Lower frame of an indoor robot, two a year. Our filament printer takes 200 mm. Datum: deck top's centre, x forward, y left, floor z −59; stay within a 240 circle.

- Wheels ⌀82: axle x 45, z −18, y ±101–109.
- Motor brackets under z −4: M3 bolts (30/60, ±59.5/±77).
- Driver box: M3 (−2, ±17.5), (56, ±15).
- Upper deck, underside z 77: M4 (81, ±47), M3 (−31, ±48); 55 N lift.
- Upright board 176 × 71.7, back x −24.6, top z 75, soldered legs behind: M3 at y, z (−82, 59), (−82, 15), (−9, 34), (70, 16), (56, 51).
- Rear posts 12 × 11, foot z −1.5, M3 from below: (−93, ±42.5).
- Castor: M8 × 25 stem, (−96, 0), seat z −22.
- Inertial module: z −7, 2.2 screws (8, ±7.5).
- Strapped battery 108 × 35 × 27, x −64, underside z 37 on a 2 mm pad.
- Plugs 4.5 and 5.2 thick rise at (−10, 17), (−2, 0).

A 230 mm deck is too big for our printer, so I order it as one PA12 powder print. Powder needs no supports, so deck, posts, board frame and battery box come as one piece.

The wheel notches start at x −13 and y ±88, which in plan leaves 17 mm behind the wheels and 13 mm beside them. The front posts taper from 12 to 9 mm, which keeps 2 mm of wall round the hole for the M4 insert. Even with the whole 55 N on one post, that neck sees 55/44 = 1.3 MPa. Ribs 3 mm high tie the posts to the frame.

The board stands 2.4 mm off its frame on bosses, and windows clear its soldered legs, except at the right end: the battery socket's legs, at y −82.5, face the solid stile, so legs there must be clipped to 2 mm. The castor's boss has a 20 mm well for a 13 mm socket and an 8 mm floor, so the stem reaches right through the lock nut. The battery's shelf is open below and at the back, so that the strap can be threaded and closed. The cable slots are 6 and 7 mm wide and pass the plugs.

The part in FreeCAD (millimetres):

```python
"""Chassis. Lower deck with its ribs, front posts, board frame and battery box. The deck's top is z = 0."""

import FreeCAD as App
import Part
from FreeCAD import Vector

PLAY = 0.2  # a side, in printed and laser-cut pockets
LEAD_IN = 0.4
M3_CLEAR = 3.4
M8_CLEAR = 8.5
M3_INSERT = 4
M4_INSERT = 5
INSERT_DEPTH = 7.5
PILOT_22 = 1.75
DECK_D = 230
DECK_T, DECK_Z = 4, 59  # lower deck: thickness, top above the floor
NOTCH_X, NOTCH_Y, CORNER_R = -13, 88, 1.5
POST_X, POST_Y = 81, 47
POST_D, POST_TOP_D, POST_FOOT_H = 12, 9, 26
FIN_R, FIN_H = 10.5, 20
RIB_T, RIB_H, RIB_GUSSET = 3, 3, 6
FRAME_X, FRAME_T, FRAME_W = -27, 8, 180  # front face, thickness and width of the board frame
FRAME_END_H, FRAME_TOP_W, FRAME_BAR, FRAME_STILE = 65, 108, 7, 12
FRAME_SCREWS = [(FRAME_X - FRAME_T / 2, side * 48) for side in (-1, 1)]  # low heads on washers spare the acrylic
BOX_X0, BOX_X1, BOX_W, BOX_H, BOX_WALL = -86.5, -42, 120, 46, 3
SHELF_H, POCKET_L, POCKET_W = 35, 110, 37  # takes 3S packs of 2.2 Ah up to 108 x 35 x 27
BOX_DOOR_W, STRAP_SLOT = 40, 3  # the strap is threaded and closed through the box's open back
SIGNAL_SLOT, POWER_SLOT = (-10, 17, 6, 34), (-2, 0, 7, 27)  # x, y, width, length of the cable slots
AXLE_X = 45
GEARBOX_Y = 85
BRACKET_BOLTS = [(x, back) for x in (-15, 15) for back in (8, 25.5)]
CASTOR_X = -96
CASTOR_H = 37
CASTOR_BOSS_D, CASTOR_WELL_D, CASTOR_FLOOR = 36, 20, 8  # the well takes a 13 mm socket spanner
DRIVER_X = 26.5
CASE_EARS = [(x, side * y) for x, y in ((-28.5, 17.5), (29.5, 15)) for side in (-1, 1)]
CONTROL_X = -24.6
CONTROL_HOLES = [(-82, 118), (-82, 74), (-9, 93), (70, 75), (56, 110)]
BATTERY_X = -64
BATTERY_W = 34
STRAP_W = 16
IMU_X = 13
IMU_STAND = 3
IMU_HOLES = [(-5, -7.5), (-5, 7.5)]
UPPER_T, UPPER_Z = 5, 141
DECK_GAP = UPPER_Z - UPPER_T - DECK_Z
REAR_POST_X = -93
REAR_POST_Y = 42.5
REAR_POST_L = 12
REAR_FOOT_W = 11
REAR_SINK = 1.5
X, Y, Z = Vector(1, 0, 0), Vector(0, 1, 0), Vector(0, 0, 1)
DOWN = Vector(0, 0, -1)


def block(xs, ys, zs):
    """A box between two values on each axis."""
    size = [abs(b - a) for a, b in (xs, ys, zs)]
    return Part.makeBox(*size, Vector(min(xs), min(ys), min(zs)))


def rounded_block(xs, ys, zs, radius):
    """A block with rounded upright edges."""
    solid = block(xs, ys, zs)
    return solid.makeFillet(radius, [e for e in solid.Edges if e.BoundBox.ZLength > 0.1])


def about(size, middle=0):
    return middle - size / 2, middle + size / 2


def rod(start, way, d, length):
    return Part.makeCylinder(d / 2, length, Vector(*start), way)


def bore(start, way, d, depth, mouth=0):
    """The tool for a hole; mouth is the width of its 45 degree lead-in or countersink."""
    tool = rod(start, way, d, depth)
    if mouth:
        tool = tool.fuse(Part.makeCone(d / 2 + mouth, d / 2, mouth, Vector(*start), way))
    return tool


def prism(points, way):
    return Part.Face(Part.makePolygon(points + points[:1])).extrude(way)


REAR_POSTS = [(REAR_POST_X, side * REAR_POST_Y) for side in (-1, 1)]
FRONT_POSTS = [(POST_X, side * POST_Y) for side in (-1, 1)]
DECK_BOLTS = [(AXLE_X + x, side * (GEARBOX_Y - back)) for side in (-1, 1) for x, back in BRACKET_BOLTS]
EAR_BOLTS = [(DRIVER_X + x, y) for x, y in CASE_EARS]

chassis = Part.makeCylinder(DECK_D / 2, DECK_T, Vector(0, 0, -DECK_T))
for side in (-1, 1):
    notch_y = (side * NOTCH_Y, side * (NOTCH_Y + DECK_D))
    chassis = chassis.cut(rounded_block((NOTCH_X, NOTCH_X + DECK_D), notch_y, (-DECK_T, 0), CORNER_R))
for x, y, width, length in (SIGNAL_SLOT, POWER_SLOT):
    chassis = chassis.cut(rounded_block(about(width, x), about(length, y), (-DECK_T, 0), 2))

# tapered posts on finned feet, tied together and to the frame by ribs
fins = [(-FIN_R, 0), (FIN_R, 0), (FIN_R, FIN_H), (POST_D / 2 - 0.5, POST_FOOT_H), (0.5 - POST_D / 2, POST_FOOT_H), (-FIN_R, FIN_H)]
for x, y in FRONT_POSTS:
    post = [
        rod((x, y, 0), Z, POST_D, POST_FOOT_H),
        Part.makeCone(POST_D / 2, POST_TOP_D / 2, DECK_GAP - POST_FOOT_H, Vector(x, y, POST_FOOT_H)),
    ]
    for along, across in ((X, Y), (Y, X)):
        foot = Vector(x, y, 0) - across * (RIB_T / 2)
        post.append(prism([foot + along * u + Z * h for u, h in fins], across * RIB_T))
    post.append(block((FRAME_X, x), about(RIB_T, y), (0, RIB_H)))
    reach = RIB_GUSSET + RIB_T / 2
    gusset = [Vector(FRAME_X, y - reach, 0), Vector(FRAME_X + reach, y, 0), Vector(FRAME_X, y + reach, 0)]
    post.append(prism(gusset, Z * RIB_H))
    chassis = chassis.multiFuse(post).removeSplitter()
    chassis = chassis.cut(bore((x, y, DECK_GAP), DOWN, M4_INSERT, 10))
chassis = chassis.fuse(block(about(RIB_T, POST_X), (-POST_Y, POST_Y), (0, RIB_H))).removeSplitter()

# board frame; its windows clear the legs on the board's back, but legs before the end stiles have only the bosses' gap
frame = (FRAME_X - FRAME_T, FRAME_X)
panel = block(frame, about(FRAME_W), (0, FRAME_END_H))
top_ends = [e for e in panel.Edges if e.CenterOfMass.z > FRAME_END_H - 0.01 and e.BoundBox.YLength < 0.01]
panel = panel.makeFillet(CORNER_R, top_ends)
panel = panel.fuse(block(frame, about(FRAME_TOP_W), (0, DECK_GAP))).removeSplitter()
panel = panel.cut(block(frame, about(FRAME_W - 2 * FRAME_STILE), (FRAME_BAR - 2, FRAME_END_H - 3)))
for y, z in CONTROL_HOLES:
    if abs(y) < FRAME_W / 2 - FRAME_STILE:
        panel = panel.fuse(block(frame, about(FRAME_T, y), (0, FRAME_END_H))).removeSplitter()  # mullion
for y, z in CONTROL_HOLES:
    back = (frame[0], y, z - DECK_Z)
    panel = panel.fuse(rod(back, X, FRAME_T - 0.4, CONTROL_X - frame[0])).removeSplitter()
    panel = panel.cut(bore(back, X, M3_INSERT, CONTROL_X - frame[0]))
for x, y in FRAME_SCREWS:
    panel = panel.cut(bore((x, y, DECK_GAP), DOWN, M3_INSERT, INSERT_DEPTH))

# battery box: a pocket on a shelf; below it, it is open to the front and by a door to the back
box = rounded_block((BOX_X0, BOX_X1), about(BOX_W), (0, BOX_H), CORNER_R)
box = box.cut(block(about(POCKET_W, BATTERY_X), about(POCKET_L), (SHELF_H, BOX_H)))
box = box.cut(block((BOX_X0 + BOX_WALL, BOX_X1), about(BOX_W - 2 * BOX_WALL), (0, SHELF_H - BOX_WALL)))
rear, front = about(BATTERY_W - 2 * PLAY, BATTERY_X)
box = box.cut(block((BOX_X0, rear), about(BOX_DOOR_W), (0, BOX_H)))
box = box.cut(block((front, front + STRAP_SLOT), about(STRAP_W + 2), (SHELF_H - BOX_WALL, BOX_H)))

chassis = chassis.fuse(panel).fuse(box).removeSplitter()

# seats of the rear posts, castor and inertial module
for x, y in REAR_POSTS:
    chassis = chassis.cut(block(about(REAR_POST_L + 2 * PLAY, x), about(REAR_FOOT_W + 2 * PLAY, y), (-REAR_SINK, 0)))
chassis = chassis.fuse(rod((CASTOR_X, 0, 0), DOWN, CASTOR_BOSS_D, DECK_Z - CASTOR_H)).removeSplitter()
chassis = chassis.cut(bore((CASTOR_X, 0, 0), DOWN, CASTOR_WELL_D, DECK_Z - CASTOR_H - CASTOR_FLOOR, LEAD_IN))
chassis = chassis.cut(bore((CASTOR_X, 0, CASTOR_H - DECK_Z), Z, M8_CLEAR, CASTOR_FLOOR, LEAD_IN))
for x, y in IMU_HOLES:
    chassis = chassis.fuse(rod((IMU_X + x, y, -DECK_T), DOWN, 5.5, IMU_STAND))
    chassis = chassis.cut(bore((IMU_X + x, y, 0), DOWN, PILOT_22, DECK_T + IMU_STAND))
for x, y in DECK_BOLTS + EAR_BOLTS + REAR_POSTS:
    chassis = chassis.cut(bore((x, y, -DECK_T), Z, M3_CLEAR, DECK_T))

result = chassis.removeSplitter()
Part.show(result)
```
